One motor of a robot gearbox drives a half shaft through a toothed belt, and this is the large wheel of that drive.

- Belt: 2 mm pitch GT2, 6 wide, 208 long, from a 12-tooth pinion 49 away. The reduction is 80:12.
- Torque 0.96 N m with the motor stalled; 870 rpm.
- The shaft is a 7 mm hexagon. An aluminium hexagon bush on it, 14 across flats and 8.5 long, passes on the torque.
- Below, at z = 0, the bush stands on a gear's raised land, 10.5 across. That gear turns with the wheel, but its mate on the next shaft turns the other way and reaches 2.6 under the wheel's rim. The teeth of both lie 0.8 lower, and the mate's must never rub.
- Above, at z = 10, is a spacer, 11 across. The belt's middle is at z = 5.
- Room: 60 across, between standoffs.
- Four a year, indoors, up to 40 °C.

Eighty teeth at 2 mm pitch give a track 50.4 across, and 52 flanges keep the belt on. The track is 7 wide for the 6 mm belt, and with two 1.5 flanges the wheel fills the 10 mm between land and spacer.

The belt pulls only 38 N, so printed PLA teeth will do. It is printed flat in fine 0.15 layers for the sake of the tooth form.

The bush presses into a blind hexagon pocket, 13.92 across flats and 8.5 deep. The pocket opens downward, and its 1.5 floor lies between bush and spacer. Even if the press fit loosens, the floor rests on the bush and the pulley cannot sink onto the gears. A plain through pocket would rely on friction alone. The floor has an 8.4 hole, which lets the shaft's corners pass.

The part in build123d (millimetres):

```python
"""Input pulley. Drawn pocket up, with z = 0 at the spacer's side. It goes on pocket down: its floor lies between bush and spacer, and keeps it off the gears below."""

import math
from collections import namedtuple
from build123d import *

BUSH_AF = 14
BUSH_L = 8.5
BUSH_TIGHT = 0.08
BUSH_FLOOR_BORE = 8.4  # the shaft passes the floor of the input pulley's pocket
Belt = namedtuple("Belt", "pitch over_tips groove_d groove_depth back")
Pulley = namedtuple("Pulley", "teeth belt flange_d oversize", defaults=[0])
GT2 = Belt(2, 0.254, 1.2, 0.75, 0.8)
TRACK = 7
PULLEY_FLANGE = 1.5
FLANGE_RIM = 0.7
PULLEY_W = TRACK + 2 * PULLEY_FLANGE
INPUT_PULLEY = Pulley(80, GT2, 52)
UP = (Align.CENTER, Align.CENTER, Align.MIN)
CUT = Mode.SUBTRACT


def profile(*points):
    """A half section through the z axis, from (radius, z) points."""
    with BuildSketch(Plane.XZ) as sketch:
        with BuildLine():
            Polyline(*points, close=True)
        make_face()
    return sketch.sketch


def hexagon(across_flats, z=0):
    with BuildSketch(Plane.XY.offset(z)) as sketch:
        RegularPolygon(across_flats / 2, 6, major_radius=False)
    return sketch.sketch


def hole(at, d, z0, z1):
    """A round hole along z."""
    with Locations((*at, min(z0, z1))):
        Cylinder(d / 2, abs(z1 - z0), align=UP, mode=CUT)


def tip_r(pulley):
    return pulley.teeth * pulley.belt.pitch / (2 * math.pi) - pulley.belt.over_tips + pulley.oversize / 2


def track(pulley, z):
    """The (radius, z) outline of a pulley from z up: flange, toothed track, flange."""
    tip, rim = tip_r(pulley), pulley.flange_d / 2
    low, high = z + PULLEY_FLANGE, z + PULLEY_FLANGE + TRACK
    return [(rim, z), (rim, z + FLANGE_RIM), (tip, low), (tip, high), (rim, z + PULLEY_W - FLANGE_RIM), (rim, z + PULLEY_W)]


def belt_grooves(pulley, z, width=TRACK):
    """Cuts the grooves of a toothed track that begins at z."""
    with BuildSketch(Plane.XY.offset(z)) as grooves:
        with PolarLocations(tip_r(pulley) - pulley.belt.groove_depth + pulley.belt.groove_d / 2, pulley.teeth, 180 / pulley.teeth):
            Circle(pulley.belt.groove_d / 2)
    extrude(grooves.sketch, width, mode=CUT)


def bush_seat(top):
    extrude(hexagon(BUSH_AF - BUSH_TIGHT, top), -BUSH_L, mode=CUT)


with BuildPart() as part:
    revolve(profile((0, 0), *track(INPUT_PULLEY, 0), (0, PULLEY_W)), Axis.Z)
    bush_seat(PULLEY_W)
    hole((0, 0), BUSH_FLOOR_BORE, 0, PULLEY_W)
    belt_grooves(INPUT_PULLEY, PULLEY_FLANGE)

result = part.part
```
